- Sliding base under a stage that carries a 4.3 kg wafer pod into a machine.
- Datum: the middle of its underside; x across, y along the travel.
- Below: two rail carriages, 34 wide, at x ±100, each with M4 threads on a 26 square about y 0. A drive lug, 44 x 14, has M4 threads at x ±16, y -47.
- Above: a stainless channel, 80 x 60, centred, with its back toward -y. It holds the stage, whose top is 125 up. Five leads and hoses, 4 thick, may hang inside it, close to its back, and must pass down.
- Travel ends when buffers at x -60 are met at y ±55. A proximity sensor looks up at x 53, y 35 from 2 below.
- Loads: 1,000 N peak drive thrust; a person leaning, 200 N sideways on the stage.
- 80 a year.

Carriages, drive and column meet in this one plate. It is 304, 10 thick, because the stainless channel is welded on top.

- **Laser-cut outline, but screw holes drilled after welding.** Welding would pull finished holes out of line. Drilled in one jig with the stage above, they keep the pod's seat true to the rails.
- **240 wide.** This covers both carriages with 3 to spare.
- **110 long.** The drive lug reaches 54 from the middle, and the two plain ends serve as stops against the buffers.
- **10 thick for stiffness.** Leaning puts 200 x 125 / 200 = 125 N on each carriage, which bends the plate beside the column with only 125 x 60 / 1,833 mm³ = 4 MPa.
- **Lug holes at y -47.** They lie 17 outside the column, so a key reaches their screws.
- **A 24 hole at y -15.** It opens inside the channel and lets the leads through.
- The area above the sensor stays solid.

The model, in build123d:

```python
"""Saddle."""

from build123d import *

def span(size, middle=0):
    return (middle - size / 2, middle + size / 2)


def grid(xs, ys, zs=0):
    """All points of those coordinates; each is a number or several."""
    xs, ys, zs = (v if isinstance(v, (tuple, list)) else (v,) for v in (xs, ys, zs))
    return [(x, y, z) for x in xs for y in ys for z in zs]


UP = (0, 0, 1)
RAIL_15 = (15, 15, 4, 7.5, 5.3, 28, 34, 61.4, 26, 26, 4, 5)
TRACK_RAILS_X = span(200)
SADDLE_W = 240
SADDLE_L = 110
SADDLE_T = 10
LUG_Y = -47
LUG_HOLES_X = span(32)
ADD, CUT = Mode.ADD, Mode.SUBTRACT
CLEAR = {3: 3.4, 4: 4.5, 5: 5.5, 6: 6.6, 8: 9, 10: 11, 12: 13.5}


def facing(at, way, across=None):
    """A place whose z points that way."""
    return Location(Plane(origin=at, z_dir=way, x_dir=across))


def block(xs, ys, zs, r=0, about=Axis.Z, mode=ADD):
    """A box between limits, its edges along one axis rounded."""
    (x0, x1), (y0, y1), (z0, z1) = sorted(xs), sorted(ys), sorted(zs)
    box = Solid.make_box(x1 - x0, y1 - y0, z1 - z0, Plane((x0, y0, z0)))
    add(box.fillet(r, box.edges().filter_by(about)) if r else box, mode=mode)


def boss(d, points, way, length, mode=ADD):
    with Locations(*[facing(p, way) for p in (points if isinstance(points, list) else [points])]):
        Cylinder(d / 2, length, align=(Align.CENTER, Align.CENTER, Align.MIN), mode=mode)


def drill(d, points, way, depth):
    boss(d, points, way, depth, CUT)


def carriage_holes(rail, above=0):
    return grid(span(rail[8]), span(rail[9]), rail[5] + above)


with BuildPart() as saddle:
    block(span(SADDLE_W), span(SADDLE_L), (0, SADDLE_T), 5)
    drill(CLEAR[4], [(x + p[0], p[1], 0) for x in TRACK_RAILS_X for p in carriage_holes(RAIL_15)] + grid(LUG_HOLES_X, LUG_Y), UP, SADDLE_T)
    drill(24, (0, -15, 0), UP, SADDLE_T)  # leads and hoses inside the channel pass down here

result = saddle.part
```
